- Sleeve that carries a knife spindle and moves it along its axis, to set a 0.1 mm gap at a hot die.
- Datum: x = 0 on the housing's front face, positive away from the die.
- Housing: thread M90 x 2 from x 0 to 24, relief to 30, guide bore 85 from 30 to 72.
- A slotted M90 x 2 nut, 16 wide, locks the quill against the front face.
- Two 6206 bearings (30 x 62 x 16) at x -61 to -45 and 43 to 59, with a wave washer, 3 high as fitted, behind the rear one.
- A cap with a 62 spigot closes the front at x -68, with three M5 screws on a 74 circle.
- The 30 mm shaft leaves at the rear.
- 7.2 N m at 1,400 rpm; set by hand with a pin spanner.
- 120 a year.

Turning the quill in its housing feeds it 2 mm a turn, so 18 degrees move the knives by 0.1 mm. That is fine enough to set by hand against a feeler gauge. But as the nut tightens, it draws the quill toward the die by the thread's play: 0.02 to 0.26 mm for M90 x 2 in 6H/6g, which can be more than the whole gap. So the nut is held snug against the housing while the quill turns, and the gap is measured again once the nut is tight.

A thread alone guides poorly. Behind it the quill therefore has a plain land of 84.95 mm, which runs 42 mm deep in the housing's bore and limits the spindle's lean. Its 0.05 mm of play still allows 0.05 / 42 x 100 = 0.12 mm at the knives' tips, 100 mm from the axis. So the gap is measured across the whole die face, and the smallest reading is set to 0.1 mm.

I turn it from C45 bar, 140 mm long. The 62 mm bore runs through to x 62, so both bearings sit in one bore, cut true to the guide. There a step down to 52 backs the wave washer, and a 31 hole lets the shaft out.

The thread runs from x -22 to 22, room for the nut and some travel. Four 6 mm spanner holes lie in front of the nut at x -32. They are 5 deep and leave 6.5 mm of wall.

CAD program (OpenSCAD, mm):

```openscad
// Knife quill. Carries the knife shaft. A pin spanner turns it, 0.1 in 18 degrees, to its gap at the hot die; 10 K more then change that by less than 0.02. The slotted nut locks it.
// Drawn at its place in the machine: x = 2258 here is the brief's x = 0, and both count the same way.

$fn = 192;
eps = 0.01;

PLAY = 0.05;

BEARING_D = 62;  // 6206
KNIFE_PLATE_X = [2310, 2320];
KNIFE_NOSE = 2190;
KNIFE_HOUSING_X = [2258, KNIFE_PLATE_X[1] + 10];
QUILL_D = 85;
QUILL_THREAD = 90;
QUILL_THREAD_X = [2236, 2280];
SPANNER_X = 2226;
SPANNER_HOLE = [6, 5];  // diameter, depth
KNIFE_CAP_SCREWS = [74, 3, 90];  // pitch circle, count, start angle

LEAD = 1;
BORE_LEAD = 0.5;
EDGE = 0.5;
ROOT_R = 0.4;

seat = KNIFE_PLATE_X[1];
end = KNIFE_HOUSING_X[1];

function arc(centre, r, from, to, steps = 12) =
    [for (k = [0 : steps]) let (a = from + (to - from) * k / steps) centre + r * [cos(a), sin(a)]];

// Revolves a profile of [place along the x axis, radius].
module turned(profile) {
    rotate([0, 90, 0])
        rotate_extrude()
            polygon([for (p = profile) [p[1], p[0]]]);
}

// The stepped shaft with broken edges. Each shoulder has a radius.
module body() {
    front = QUILL_D / 2;
    thread = QUILL_THREAD / 2;
    back = (QUILL_D - PLAY) / 2;
    turned(concat(
        [[KNIFE_NOSE, 0], [KNIFE_NOSE, front - LEAD], [KNIFE_NOSE + LEAD, front]],
        arc([QUILL_THREAD_X[0] - ROOT_R, front + ROOT_R], ROOT_R, -90, 0),
        [[QUILL_THREAD_X[0], thread - EDGE], [QUILL_THREAD_X[0] + EDGE, thread],
         [QUILL_THREAD_X[1] - EDGE, thread], [QUILL_THREAD_X[1], thread - EDGE]],
        arc([QUILL_THREAD_X[1] + ROOT_R, back + ROOT_R], ROOT_R, 180, 270),
        [[end - LEAD, back], [end, back - LEAD], [end, 0]]
    ));
}

// The stepped bore, with a lead-in at both mouths.
module bore() {
    first = BEARING_D / 2;
    middle = 52 / 2;
    last = 31 / 2;
    turned([
        [KNIFE_NOSE - eps, 0],
        [KNIFE_NOSE - eps, first + BORE_LEAD],
        [KNIFE_NOSE, first + BORE_LEAD],
        [KNIFE_NOSE + BORE_LEAD, first],
        [seat, first],
        [seat, middle],
        [seat + 3, middle],
        [seat + 3, last],
        [end - BORE_LEAD, last],
        [end, last + BORE_LEAD],
        [end + eps, last + BORE_LEAD],
        [end + eps, 0]
    ]);
}

module cap_screw_holes() {
    for (k = [0 : KNIFE_CAP_SCREWS[1] - 1])
        rotate([KNIFE_CAP_SCREWS[2] + 360 * k / KNIFE_CAP_SCREWS[1], 0, 0])
            translate([KNIFE_NOSE - eps, KNIFE_CAP_SCREWS[0] / 2, 0])
                rotate([0, 90, 0])
                    cylinder(d = 5, h = 14 + eps);
}

module spanner_holes() {
    for (a = [0 : 90 : 270])
        rotate([a, 0, 0])
            translate([SPANNER_X, 0, QUILL_D / 2 - SPANNER_HOLE[1]])
                cylinder(d = SPANNER_HOLE[0], h = SPANNER_HOLE[1] + eps);
}

difference() {
    body();
    bore();
    cap_screw_holes();
    spanner_holes();
}
```
